The swivel casters of a rack carrier are shorter than the space under its frame, and something has to fill the difference.

Requirements, from the swivel axis and the caster's top face:
- Caster plate 105 × 85, with four M8 bolts at ±40 lengthways and ±30 across.
- The frame's plate lies 54 above the caster plate. It has 22 mm holes over the bolts, through which a socket must reach the nuts.
- The body's side panel stands 52 from the axis, across.
- Load 2.2 kN upward, acting 42 from the axis in any direction as the caster turns.
- Indoor floors; painted together with the frame.
- 300 a year.

A solid block or a closed box would bury the nuts. A U standing on its web gives the caster a flat seat below, two legs to weld to the frame above, and open space between them for nuts and socket.

It is one piece of 5 mm S235, laser cut and bent twice with a 5 mm inside radius. Outside it is 136 mm long and 54 mm high, which makes up the height exactly. The legs stand outside the 105 mm caster plate. The width of 96 mm covers the plate's 85 mm and stays 4 mm off the side panel.

With the wheel trailing toward one leg, that leg takes 2.2 × (1/2 + 42/131) = 1.8 kN. At 25.5 mm from the bolt line this bends the drilled web with at most 145 MPa, against a yield of 235. The four holes are 9 mm, plain clearance for M8.

CAD program (OpenSCAD, mm):

```openscad
// Caster pedestal.

$fn = 96;

SLAB = 6;
PAD_Z = 190;
CASTER_H = 130;
CASTER_SCREWS = [for (x = [-40, 40], y = [-30, 30]) [x, y]];  // the caster plate's holes, 80 x 60 apart
PEDESTAL_L = 136;
PEDESTAL_W = 96;
PEDESTAL_T = 5;
CLEAR_8 = 9;
eps = 0.01;

// Holes down from each point (x, y) at height z.
module drill(points, z, d, depth) {
    for (p = points)
        translate([p[0], p[1], z - depth - eps])
            cylinder(d = d, h = depth + 2 * eps);
}

module rounded_rectangle(width, height, r) {
    offset(r = r)
        square([width - 2 * r, height - 2 * r], center = true);
}

// The section of a bent U that stands on its web: outside width and height, thickness, inside radius.
module channel(outer, height, t, r) {
    translate([0, height])
        difference() {
            rounded_rectangle(outer, 2 * height, r + t);
            rounded_rectangle(outer - 2 * t, 2 * (height - t), r);
            translate([-outer, 0])
                square([2 * outer, 2 * height]);
        }
}

module caster_pedestal() {
    difference() {
        rotate([90, 0, 0])
            linear_extrude(height = PEDESTAL_W, center = true)
                channel(PEDESTAL_L, PAD_Z - SLAB - CASTER_H, PEDESTAL_T, PEDESTAL_T);
        drill(CASTER_SCREWS, PEDESTAL_T, CLEAR_8, PEDESTAL_T);
    }
}

caster_pedestal();
```
